Each foot of a 0.45 kg walking robot has two upright side walls that stand on the desk and hold the ankle roll servo between them, 28.6 mm apart inside; 1,200 a year. Heights are from the floor, depths from the rear face of the servo's ears, positive to the back.

The servo axis is 9.6 mm up. An ear, 2.4 mm thick and 13 mm high, passes through each wall, and a clamp's tongue, 6 mm high and 1.6 mm thick, passes through 3 mm behind it. A sole 1.6 mm thick has 8 mm tabs at floor level, centred at -13.8 and 25.2 mm. A heel plate has a 7 mm tab centred 34 mm back and 10.4 mm up. A toe plate slopes down forward at 25°, with the rear edge of its underside at -21.6 mm, 16.3 mm up; it snaps off by hand, from barbs that catch 4 mm down the slope from that edge. The servo's flat lead leaves at 15.6 mm, level with the axis, through a grommet 2.4 mm thick and 5 mm high that stands 1 mm out of the case, into the wall. Stall torque is 0.28 N m.

At stall the servo's ears load the walls with about 0.28 / 0.030 = 9 N each, up on one side and down on the other. A plate on edge bears that easily, so the wall is 1.6 mm FR4, drilled and routed, 76 mm long and 19.2 mm high.

The ear's slot is 2.6 × 13.2 mm, and some 3 mm of wall remains above and below it. Behind it a 3 mm web separates it from the tongue's slot; the clamp squeezes this web against the ear, so the slot's play can't let the servo rock.

The sole's tabs lie in two notches in the lower edge, flush with the floor, and the heel has a closed slot. For the toe plate, a sloping slot opens at the front, and a 3.2 mm hole catches its barb. A notch 3 mm wide, open at the top, lets the servo's lead out without unplugging anything.

The model, in build123d:

```python
"""Foot wall. x runs to the back, from 3.2 mm behind the rear face of the servo's ears; y runs up from the floor."""

import math
from build123d import *

T = 1.6                     # FR4, all plates
PLAY = 0.3                  # in slots and windows: the sheet strays by 0.16, a routed edge by 0.1
SLOT = T + PLAY
ROUTER_R = 0.6              # corners of a routed outline, and the reliefs in its slots
EAR_T = 2.4
EAR_W = 13.0
LEAD_Z = -18.0
HORN_TOP = 15.0
EAR_PLAY = 0.2
CLAMP_W = 6.0
CLAMP_WEB = 3.0
ANKLE_ROLL_Z = 9.6
ANKLE_YOKE_Y = -20.6
WALL_FRONT, WALL_BACK, WALL_H = -37.0, 39.0, 2 * ANKLE_ROLL_Z
FOOT_EAR_Y = ANKLE_YOKE_Y + HORN_TOP
LEAD_NOTCH, LEAD_NOTCH_Z = 3.0, 6.5
TOE_AT, TOE_SLOPE = (-24.8, 16.3), 25               # rear edge of its underside
TOE_LAP = 7.0
TOE_BARB_AT = 4.0
TOE_CATCH_D = 3.2
HEEL_Y, HEEL_TAB_W = 30.0, 7.0
SOLE_TABS = (-17.0, 22.0)
SOLE_TAB_W = 8.0


def turned(origin, angle, points):
    """Points of a frame that lies at origin, turned by angle."""
    c, s = math.cos(math.radians(angle)), math.sin(math.radians(angle))
    return [(origin[0] + c * x - s * y, origin[1] + s * x + c * y) for x, y in points]


def outline(corners):
    """A polygon with every corner rounded as the router leaves it."""
    clockwise = sum(a[0] * b[1] - b[0] * a[1] for a, b in zip(corners, corners[1:] + corners[:1])) < 0
    with BuildSketch() as sketch:
        Polygon(*(corners[::-1] if clockwise else corners), align=None)
        fillet(sketch.vertices(), ROUTER_R)
    return sketch.sketch


def lap_slot(length=30.0):
    """Open slot of a cross lap: its floor is at the origin, with reliefs, and it runs out along +x."""
    with BuildSketch() as sketch:
        Rectangle(length, SLOT, align=(Align.MIN, Align.CENTER))
        with Locations((ROUTER_R, 0)):
            SlotCenterToCenter(SLOT, 2 * ROUTER_R, rotation=90)
    return sketch.sketch


def tab_slot(width):
    """Closed slot along x for a tab of that width, with reliefs at both ends."""
    with BuildSketch() as sketch:
        Rectangle(width + PLAY, SLOT)
        with GridLocations(width + PLAY - 2 * ROUTER_R, 0, 2, 1):
            SlotCenterToCenter(SLOT, 2 * ROUTER_R, rotation=90)
    return sketch.sketch


def ear_slot():
    """Slot along y for a servo's ear."""
    with BuildSketch() as sketch:
        RectangleRounded(EAR_T + EAR_PLAY, EAR_W + EAR_PLAY, ROUTER_R)
    return sketch.sketch


def clamp_slots():
    """Slot for an ear that lies from x = -EAR_T to 0 against a web, and beyond the web the slot for its clamp's tongue."""
    with BuildSketch() as sketch:
        add(ear_slot().moved(Pos(-(EAR_T + EAR_PLAY) / 2, 0)))
        add(tab_slot(CLAMP_W).moved(Location((CLAMP_WEB + SLOT / 2, 0), 90)))
    return sketch.sketch


def cut(shape, at=(0, 0), angle=0):
    """Takes a feature out of the sketch that is being drawn."""
    add(shape.moved(Location(at, angle)), mode=Mode.SUBTRACT)


with BuildPart() as part:
    with BuildSketch():
        add(outline([(WALL_FRONT, 0), (WALL_BACK, 0), (WALL_BACK, WALL_H), (WALL_FRONT, WALL_H)]))
        cut(clamp_slots(), (FOOT_EAR_Y + EAR_T, ANKLE_ROLL_Z + EAR_PLAY / 2))
        cut(lap_slot(), *turned(TOE_AT, TOE_SLOPE, [(-TOE_LAP, T / 2)]), 180 + TOE_SLOPE)
        cut(tab_slot(HEEL_TAB_W), (HEEL_Y + T / 2, ANKLE_ROLL_Z + T / 2), 90)
        with Locations((FOOT_EAR_Y - LEAD_Z, LEAD_NOTCH_Z)):        # way out for the servo's lead
            RectangleRounded(LEAD_NOTCH, WALL_H, ROUTER_R, align=(Align.CENTER, Align.MIN), mode=Mode.SUBTRACT)
        with Locations(*[(y, T) for y in SOLE_TABS]):
            Rectangle(SOLE_TAB_W + PLAY, 2 * T, align=(Align.CENTER, Align.MAX), mode=Mode.SUBTRACT)
            with GridLocations(SOLE_TAB_W + PLAY - 2 * ROUTER_R, 0, 2, 1):
                Circle(ROUTER_R, mode=Mode.SUBTRACT)
    extrude(amount=T)
    with Locations(*[(*at, T) for at in turned(TOE_AT, TOE_SLOPE, [(TOE_CATCH_D / 2 - 0.15 - TOE_BARB_AT, T / 2)])]):      # catches the toe plate's barb
        Hole(TOE_CATCH_D / 2)

result = part.part
```
